- Hinge pin at the rear of a pneumatic cylinder in a gripper; the cylinder rocks about 5.5° on it, up to 20 cycles a minute.
- Datum: midway between two aluminium cheeks, along the pin.
- Cheeks: reamed Ø12 H7 bores, from 34 to 44 mm either side.
- Cylinder eye: Ø12 bore, 32 mm wide, centred.
- Loose spacers fill the gaps between eye and cheeks.
- Load across the pin: 1,178 N when the cylinder pushes, 990 N when it pulls.
- Fitted from one side on the bench; a fitter must be able to take it out again without a press.
- Closed housing, greased.
- 120 a year.

The bores fix the diameter, so the question is whether 12 mm is strong enough over this span. The cheeks' centres are 78 mm apart and the eye spreads the load over 32 mm. The moment is 589 N × 31 mm = 18 N·m, or 109 N/mm² in the 11.95 mm shank. Heat-treated 42CrMo4 carries that with a wide margin, and stays hard enough for the rocking.

It is turned from bar in one piece. A head, 17 mm across and 3 thick, stops it on one side; a clip in a Ø9 groove holds it on the other. There are 88.4 mm between head and groove for 88 mm of cheeks, so the pin isn't pinched. The 0.05 mm under size lets it slide in by hand, and the chamfered end finds the bores.

The part in CadQuery (millimetres):

```python
"""Pivot pin."""

import cadquery as cq

LEAD_IN = 0.5
CHEEK_T = 10
CHEEK_Y = 39
PIVOT_D, PIVOT_HEAD, PIVOT_GROOVE = 12, (17, 3), (9, 1.15)
PIVOT_GRIP = 2 * CHEEK_Y + CHEEK_T + 0.4


def pin_profile(d, grip, head, groove):
    """A headed pin with a clip groove; the head bears at z = 0."""
    r, end = d / 2, grip + groove[1] + 2.5
    return [
        (0, -head[1]),
        (head[0] / 2, -head[1]),
        (head[0] / 2, 0),
        (r, 0),
        (r, grip),
        (groove[0] / 2, grip),
        (groove[0] / 2, grip + groove[1]),
        (r, grip + groove[1]),
        (r, end - LEAD_IN),
        (r - LEAD_IN, end),
        (0, end),
    ]


PIVOT_PIN_PROFILE = pin_profile(PIVOT_D - 0.05, PIVOT_GRIP, PIVOT_HEAD, PIVOT_GROOVE)


def make_pivot_pin():
    return (
        cq.Workplane("XZ")
        .polyline(PIVOT_PIN_PROFILE)
        .close()
        .revolve(360, (0, 0, 0), (0, 1, 0))
    )


result = make_pivot_pin()
```
